It covers the outer end of a humanoid robot's hip joint. Datum: hip centre, x forward, y outward, z up.

- Fork: an 84 mm wide metal leg comes down from above, between y 36 and 54, and ends in a round foot of 42 mm radius. Below z −14 its outer face steps back to y 46, with M3 threads there at (x ±20, z −19). The cap belongs to the fork and stands still with it.
- Thigh: its drum turns round the cap, 110° one way and 30° the other. The drum's edge lies at y 32.5, and outside that it leaves a round opening of 61.5 mm radius.
- Screw heads must not stand out, since the thigh's shell covers the cap and swings past it. The shell's inner face lies at about y 68 over the hip centre, and nearer toward its edges.
- Load: knocks by hand. 100 a year, one form for both legs.

The thigh turns round this piece, so everything outside has to be round about the hip axis. I make a shallow cup of 60.5 mm radius, 1 mm inside the thigh's opening, which starts 0.8 mm off the drum's edge. The outer rim is rounded by 2 mm.

The fork's leg has to come in through the rim, so the upper half has an opening 85 mm wide, 0.5 mm clear on each side. The cup's floor rests on the leg's face at y 54, which keeps the whole cap only 2.5 mm proud of the fork.

Two 9 mm posts, 8 mm long, reach down to the stepped face. M3 screws sit in wells in them, below the surface. The shape is symmetric fore and aft, so one piece serves both hips. It is printed in PA12 with a 2.5 mm wall and painted.

The part in FreeCAD (millimetres):

```python
"""Hip cap. The drum's outer end. It stays with the fork, whose leg comes down through its rim."""

import FreeCAD as App
import Part
from FreeCAD import Vector

Y = Vector(0, 1, 0)
CLEAR = {2: 2.4, 3: 3.4, 4: 4.5, 5: 5.5, 6: 6.6}
COUNTERBORE = {2: 4.4, 3: 6, 4: 8, 5: 9.5, 6: 11}

LARGE_RING = (57, 17)  # radius and thickness of the ring that holds the case
LARGE_DISC = (42, 10)  # the same of the disc on the output
LEG_FACE = 36  # hip pitch and knee outputs outside the leg's middle
FORK_LEG = 18
WALL = 2.5


def posts(diameter, height, spots):
    return [Part.makeCylinder(diameter / 2, height, spot, Y) for spot in spots]


def raised(spots, height):
    return [spot + Y * height for spot in spots]


HIP_CAP_SPOTS = [Vector(x, LEG_FACE + LARGE_DISC[1], -19) for x in (-20, 20)]


def screw_wells(spots, thread=3):
    """A well down each boss, with a floor of one wall for the screw's head."""
    return posts(CLEAR[thread], WALL, spots) + posts(COUNTERBORE[thread] + 0.5, 150, raised(spots, WALL))


DRUM_R = LARGE_RING[0] + 1 + WALL
DRUM_EDGE = LEG_FACE - 3.5

face = LEG_FACE + FORK_LEG
cap = Part.makeCylinder(DRUM_R, face + WALL - DRUM_EDGE - 0.8, Vector(0, DRUM_EDGE + 0.8, 0), Y)
cap = cap.makeFillet(2, [e for e in cap.Edges if e.CenterOfMass.y > face + WALL - 0.01])
cap = cap.cut(Part.makeCylinder(DRUM_R - WALL, face - DRUM_EDGE, Vector(0, DRUM_EDGE, 0), Y))
half = LARGE_DISC[0] + 0.5
cap = cap.cut(Part.makeBox(2 * half, face - DRUM_EDGE, 90, Vector(-half, DRUM_EDGE, 0)))
cap = cap.fuse(posts(9, FORK_LEG - LARGE_DISC[1], HIP_CAP_SPOTS)).removeSplitter()
cap = cap.cut(screw_wells(HIP_CAP_SPOTS)).removeSplitter()

result = cap
Part.show(result)
```
